A drone's removable boom is screwed up under its wing at two points. At each point something must carry the screw's clamping force past the wing's soft plastic rib, and locate the boom sideways.

Datum: z = 0 on the floor of the boom's recess, z up.

- The recess in the boom is 8.2 mm across and 3 mm deep, with an M4 threaded insert, 5 mm across and 8 mm long, flush in its floor. The floor round the insert is nylon.
- The rib above has an 8.25 mm bore up to z = 11, then a 10 mm bore that is open to the top.
- An M4 x 20 cap screw, head 7 mm across, comes from above and must keep at least 6 mm of thread.
- Clamping force is about 500 N; the boom can pull down on the rib with 160 N.
- Used outdoors, taken apart daily.
- Quantity: 600 a year.

Nylon under a screw head creeps and the joint goes slack, so the clamping force needs a metal path from head to boom. A turned 6061 bush gives it, finished from the bar in one set-up and anodised.

The body is 8 mm across with a 4.5 mm bore. Its lower end, after a 0.5 mm chamfer that helps it find the recess, still has 22.6 mm² of face, but only the ring over the 5 mm insert, 3.7 mm², stands on metal: 500 N makes 134 MPa there, about half the yield of 6061-T6. The insert must be pressed in flush to 0.1 mm proud, never sunk, or the bush stands on the nylon round it with 27 MPa, and the joint creeps slack after all. The lowest 3 mm stand in the boom's recess and act as the dowel.

A flange 9.6 mm across and 2 mm thick rests on the rib's ledge at z = 11 and holds the rib down. Its ring on the nylon is about 19 mm², so 160 N presses with 8.5 MPa. The total length is 13 mm, which leaves the 20 mm screw 7 mm in the insert.

The model, in FreeCAD:

```python
"""Boom bush. Takes the screw's clamping force, and dowels the boom to the wing."""

import FreeCAD as App
import Part
from FreeCAD import Vector

M4_CLEAR = 4.5
BUSH_D = 8
BUSH_L = 13
BUSH_FLANGE = 9.6
BUSH_PROFILE = ((M4_CLEAR / 2, 0), (BUSH_D / 2 - 0.5, 0), (BUSH_D / 2, 0.5), (BUSH_D / 2, BUSH_L - 2), (BUSH_FLANGE / 2, BUSH_L - 2), (BUSH_FLANGE / 2, BUSH_L), (M4_CLEAR / 2, BUSH_L))

points = [Vector(x, 0, z) for x, z in BUSH_PROFILE]
profile = Part.Face(Part.makePolygon(points + points[:1]))

result = profile.revolve(Vector(0, 0, 0), Vector(0, 0, 1), 360)
Part.show(result)
```
